- A fixed eye on a frame post, from which a snap hook hangs for the user's tether.
- Post face: 40 mm wide, with an 8.2 mm slot down its middle that takes M4 slot nuts. Datum: this face, on the slot's centreline.
- Snap hook: 5 mm round wire, with an inside radius of 6.5 mm at the bow. It must hang freely and thread in through its open gate.
- Pull: 50 N in any direction away from the post.
- Keep within 40 mm of the post's face, because people reach past it.
- Indoors. Ten a year.

At ten a year a printed PA12 part needs no tool, and the eye and its foot come out as one piece.

The plate is 10 mm thick and 64 mm long. Its hole is 13 mm, against 5 mm wire, and lies 22 mm from the post. The rim round it is 4.5 mm wide, which passes through the hook's bow. Two rim sections of 4.5 x 10 mm carry 50 N at about 0.6 MPa in tension. Bending across the top of the hole is more: as a beam over 17.5 mm it comes to about 6.5 MPa, still far below the 45 MPa or so that PA12 bears. The top stands 33 mm off the post, and sloping flanks lead the pull into the foot.

Two 4.5 mm holes, 46 mm apart, are sunk from above with 7.6 mm bores that leave 6 mm under the M4 heads. The foot is 20 mm wide over its whole length and 6 mm thick, which gives 5.9 mm on each lip of the slot. Nothing centres it: the M4 screws can shift 2.1 mm to either side in the slot, and the eye 0.25 mm more on the screws, so at least 3.5 mm stays on each lip. A foot as narrow as the plate would have only 0.9 mm there, and could slide off a lip and work loose. A sideways pull of 50 N at the rim, about 30 mm up, tips the foot over its edge, 10 mm from the screws, and puts 75 N on each, where the narrow foot would put 150 N. The screws should be tightened lightly, to about 0.5 N m, because their heads bear on PA12.

The part in CadQuery (millimetres):

```python
"""Tether eye. The post's face is z = 0 and its slot runs along x, centred on y = 0; the snap hook hangs in the hole."""

import math

import cadquery as cq

CLEAR = {2.5: 3.0, 3: 3.4, 4: 4.5, 5: 5.5, 6: 6.6, 8: 9.0}  # clearance holes
EYE_L = 64
EYE_T = 10
EYE_OUT = 22
EYE_R = 11
EYE_HOLE = 13
EYE_FOOT = 6
EYE_FOOT_W = 20  # stays on both lips of the 8.2 slot, however the screws shift in it
EYE_SCREWS = 46

crown = EYE_R * math.sqrt(0.5)

eye = (
    cq.Workplane("XZ")
    .moveTo(crown, EYE_OUT + crown)
    .threePointArc((0, EYE_OUT + EYE_R), (-crown, EYE_OUT + crown))
    .lineTo(-EYE_L / 2, EYE_FOOT)
    .lineTo(-EYE_L / 2, 0)
    .lineTo(EYE_L / 2, 0)
    .lineTo(EYE_L / 2, EYE_FOOT)
    .close()
    .moveTo(0, EYE_OUT)
    .circle(EYE_HOLE / 2)
    .extrude(EYE_T / 2, both=True)
)
eye = eye.union(cq.Workplane("XY").box(EYE_L, EYE_FOOT_W, EYE_FOOT, centered=(True, True, False)))
eye = (
    eye.copyWorkplane(cq.Workplane("XY", origin=(0, 0, EYE_OUT)))
    .pushPoints([(-EYE_SCREWS / 2, 0), (EYE_SCREWS / 2, 0)])
    .cboreHole(CLEAR[4], 7.6, EYE_OUT - EYE_FOOT)
)

result = eye
```
